- Purpose: the rear half of the cover round the upper part of a robot's shin. It hides the frame and carries nothing.
- Datum: knee axis, distances down the shin.
- Frame: two parallel 20 mm rods, 36 mm apart, in the plane where the two halves meet. Each has an M4 cross hole at 115 and at 225 mm. A collar, 88 mm across, ends at 76 mm.
- Front half: its edge lies to each side of the middle by 49 mm at 78, 52 at 135, 48 at 205, 39 at 265 and 41 at 298 mm, where it ends. The edges should match. A groove 2 mm wide and 0.8 mm deep runs round it at 268 mm.
- White, smooth, knocked now and then by cleaners.
- The same part should serve left and right legs.
- Needed: twenty a year.

It's a free-form cover in small numbers, so I print it from PA12 powder and paint it; a mould for twenty a year would cost far more than the parts.

The wall is 2.5 mm. The outline follows the front half's edge and bulges to about 53 mm from the rods' plane, which makes the limb nearly round. The edge stays 0.3 mm short of that plane, so that two painted halves close without rubbing.

Four 14 mm bosses stand on the rods at 115 and 225 mm and are hollowed to fit them. The screws therefore clamp them against metal and don't bend the thin skin. Their heads sink down to 4 mm above the rod, so a 12 mm screw has 8 mm in the rod.

The knee end is open. The lower end has a wall with 21 mm openings for the rods, which hides the inside. The groove carries on from the other half. Shape and holes are symmetrical, so one part fits both legs.

CAD program (CadQuery, mm):

```python
"""Calf shell."""

import math
import cadquery as cq

WALL = 2.5  # of the printed shells
CLEAR = {2: 2.4, 3: 3.4, 4: 4.5, 5: 5.5, 6: 6.6, 8: 9, 10: 11}  # ISO 273 medium
COUNTERBORE = {4: 8.5, 5: 9.5, 6: 11, 8: 15}
BOSS_D = 14
BOSS_SEAT = 4
KNEE_D = 92
ROD_D = 20
ROD_PITCH = 36
SHIN_SHELL, SHIN_GAP, SHIN_SCREWS = [(78, -49, 49, 52, 2.3), (135, -52, 52, 53, 2.3), (205, -48, 48, 49, 2.3), (265, -39, 39, 39, 2.2), (298, -41, 41, 40, 2.2)], 0.6, (115, 225)
CUFF_SEAM, CUFF_SEAM_W, CUFF_SEAM_H = 268, 2, 0.8  # groove round the shin, where its cuff begins


def upright(diameter, spots, z, length=80):
    """Cylinders that rise from a height."""
    return cq.Workplane("XY", origin=(0, 0, z)).pushPoints(spots).circle(diameter / 2).extrude(length)


def lengthwise(diameter, lines, x, length):
    """Cylinders along x, on the lines of the rods."""
    return cq.Workplane("YZ", origin=(x, 0, 0)).pushPoints([(y, 0) for y in lines]).circle(diameter / 2).extrude(length)


def arch(x, y0, y1, high, fullness, base=0):
    """Half of a superellipse across x, as a spline through evenly spaced points."""
    turns = [k * math.pi / 400 for k in range(401)]
    power = lambda v: math.copysign(abs(round(v, 12)) ** (2 / fullness), v)
    fine = [cq.Vector(x, (y0 + y1) / 2 + (y1 - y0) / 2 * power(math.cos(t)), base + (high - base) * power(math.sin(t))) for t in turns]
    run = [0]
    for a, b in zip(fine, fine[1:]):
        run.append(run[-1] + (b - a).Length)
    points = [fine[0]]
    for k in range(1, 12):
        s = run[-1] * k / 12
        i = sum(r <= s for r in run) - 1
        points.append(fine[i] + (fine[i + 1] - fine[i]) * ((s - run[i]) / (run[i + 1] - run[i])))
    points.append(fine[-1])
    ways = [cq.Vector(0, 0, way * run[-1] / 12) for way in (1, -1)]
    return cq.Edge.makeSpline(points, tangents=ways, parameters=list(range(13)), scale=False)


def even(rows, count=20):
    """Rows at even steps, on curves that pass through the given ones without overshooting."""
    steps = [math.hypot(b[0] - a[0], max(abs(v - u) for u, v in zip(a[1:4], b[1:4]))) for a, b in zip(rows, rows[1:])]
    rates = [[(v - u) / h for u, v in zip(a, b)] for a, b, h in zip(rows, rows[1:], steps)]
    slopes = [rates[0], *([2 * p * q / (p + q) if p * q > 0 else 0 for p, q in zip(a, b)] for a, b in zip(rates, rates[1:])), rates[-1]]
    out = []
    for i in range(count):
        s, k = i * sum(steps) / (count - 1), 0
        while k < len(steps) - 1 and s > steps[k]:
            s, k = s - steps[k], k + 1
        t, h = s / steps[k], steps[k]
        out.append([(1 + 2 * t) * (1 - t) ** 2 * a + t * (1 - t) ** 2 * h * p + t * t * (3 - 2 * t) * b + t * t * (t - 1) * h * q
                    for a, b, p, q in zip(rows[k], rows[k + 1], slopes[k], slopes[k + 1])])
    return out


def inner_rows(rows, wall, past):
    """The rows of the room inside a wall, which runs past each end by so much."""
    near = [(rows[max(k - 1, 0)], rows[min(k + 1, len(rows) - 1)]) for k in range(len(rows))]
    inset = [[wall * math.hypot(1, (b[i] - a[i]) / (b[0] - a[0])) for i in (1, 2, 3)] for a, b in near]
    rows = [[r[0], r[1] + w[0], r[2] - w[1], r[3] - w[2], r[4]] for r, w in zip(rows, inset)]
    for end, inner, reach in ((0, 1, past[0]), (-1, -2, past[1])):
        share = reach / abs(rows[end][0] - rows[inner][0])
        rows[end] = [a + (a - b) * share for a, b in zip(rows[end], rows[inner])]
    return rows


def half_body(rows, z, wall=0, past=(0, 0)):
    """The smooth half body through rows, or with wall the room inside it."""
    arches = [arch(*row, base=-1 if wall else 0) for row in even(inner_rows(rows, wall, past))]
    wires = [cq.Wire.assembleEdges([edge, cq.Edge.makeLine(edge.endPoint(), edge.startPoint())]) for edge in arches]
    return cq.Workplane(obj=cq.Solid.makeLoft(wires)).translate((0, 0, z))


def limb_shell(rows, gap, screws, core, lines=(0,), past=(-WALL, -WALL)):
    """Half of a limb's cover along x, whose bosses sit on the tube or rods of diameter core."""
    spots = [(x, y) for x in screws for y in lines]
    room = half_body(rows, gap / 2, WALL, past).cut(upright(BOSS_D, spots, core / 2 - 3))
    body = (
        half_body(rows, gap / 2)
        .cut(room)
        .cut(lengthwise(core, lines, screws[0] - BOSS_D, screws[1] - screws[0] + 2 * BOSS_D))
    )
    for x in (rows[0][0], rows[-1][0]):
        body = body.cut(lengthwise(core + 1, lines, x - 2 * WALL, 4 * WALL))
    return (
        body
        .cut(upright(CLEAR[4], spots, core / 2 - 3))
        .cut(upright(COUNTERBORE[4], spots, core / 2 + BOSS_SEAT))
    )


def cuff_seam(rows):
    """The ring to cut from the skin where the cuff begins."""
    return (
        cq.Workplane("XY")
        .box(CUFF_SEAM_W, 2 * KNEE_D, KNEE_D, centered=(False, True, False))
        .translate((CUFF_SEAM, 0, 0))
        .cut(half_body(rows, SHIN_GAP / 2, CUFF_SEAM_H))
    )


shell = limb_shell(SHIN_SHELL, SHIN_GAP, SHIN_SCREWS, ROD_D, (-ROD_PITCH / 2, ROD_PITCH / 2), (1, -WALL))

result = shell.cut(cuff_seam(SHIN_SHELL))
```
